- Holds an advertising panel and its driver board between two steel uprights in a robot.
- Datum: the panel's centre, and the plane of the uprights' front faces.
- Uprights: 40 mm wide, centred 145 mm to each side. The part may be welded to their front faces.
- A folded bezel seats on the same faces, from 138 mm outward.
- Panel: 2.3 kg, in front of the part. M4 threads on 100 x 100 mm in its back, which lies 2 mm ahead of the datum plane. It must be lined up with the bezel's opening.
- Driver board: 120 x 76 mm, behind the part, centred 115 mm below the panel's centre. M3 fixings on 110 x 66 mm.
- Indoors, driven over door strips.
- 300 a year.

A flat plate fills the 2 mm between uprights and panel exactly, so the part is 2 mm DC01, laser-cut and never folded.

It is 270 mm wide. Each side laps 10 mm onto an upright for the weld and stops 3 mm short of the bezel's flange. It reaches from 70 mm above the panel's centre to 165 mm below it, which takes in both hole patterns with at least 12 mm of sheet around each hole.

The four panel holes are 5.5 mm for M4 screws, so the panel can shift 0.75 mm each way until its picture is square in the opening. The board's four 4.2 mm holes take pressed-in M3 standoffs.

A 70 mm square opening in the middle and two slots of 40 x 190 mm remove about 31 percent of the plate. The weight of a 2.3 kg panel does not need that steel.

The model, in CadQuery:

```python
"""Display carrier."""

import cadquery as cq

SHEET = 2  # brackets
CLEARANCE = {3: 3.4, 4: 4.5, 5: 5.5, 6: 6.6, 8: 8.5, 18: 18.5, 22: 22.5}
STANDOFF_D = 4.2  # self-clinching standoff M3
BOARD_HOLE_INSET = 5
VESA = 100  # VESA MIS-D, M4
CARRIER_W = 270
CARRIER_SPAN = (-165, 70)  # below and above the panel's middle
PLAYER = (120, 76)
PLAYER_DROP = 115


def board_holes(size, centre=(0, 0), columns=2):
    width, depth = (v - 2 * BOARD_HOLE_INSET for v in size)
    return [(centre[0] + width * (0.5 - i / (columns - 1)), centre[1] + j * depth / 2) for j in (-1, 1) for i in range(columns)]


middle = (0, sum(CARRIER_SPAN) / 2, 0)

side_windows = (
    cq.Workplane("XY", origin=middle)
    .rarray(CARRIER_W - 90, 1, 2, 1)
    .rect(40, 190)
    .extrude(SHEET)
    .edges("|Z")
    .fillet(10)
)
centre_window = cq.Workplane("XY").rect(70, 70).extrude(SHEET).edges("|Z").fillet(10)

carrier = (
    cq.Workplane("XY", origin=middle)
    .rect(CARRIER_W, CARRIER_SPAN[1] - CARRIER_SPAN[0])
    .extrude(SHEET)
    .cut(side_windows)
    .cut(centre_window)
    .faces(">Z")
    .workplane(origin=(0, 0, 0))
    .rarray(VESA, VESA, 2, 2)
    .hole(CLEARANCE[5])
    .faces(">Z")
    .workplane(origin=(0, 0, 0))
    .pushPoints(board_holes(PLAYER, (0, -PLAYER_DROP)))
    .hole(STANDOFF_D)
)

result = carrier
```
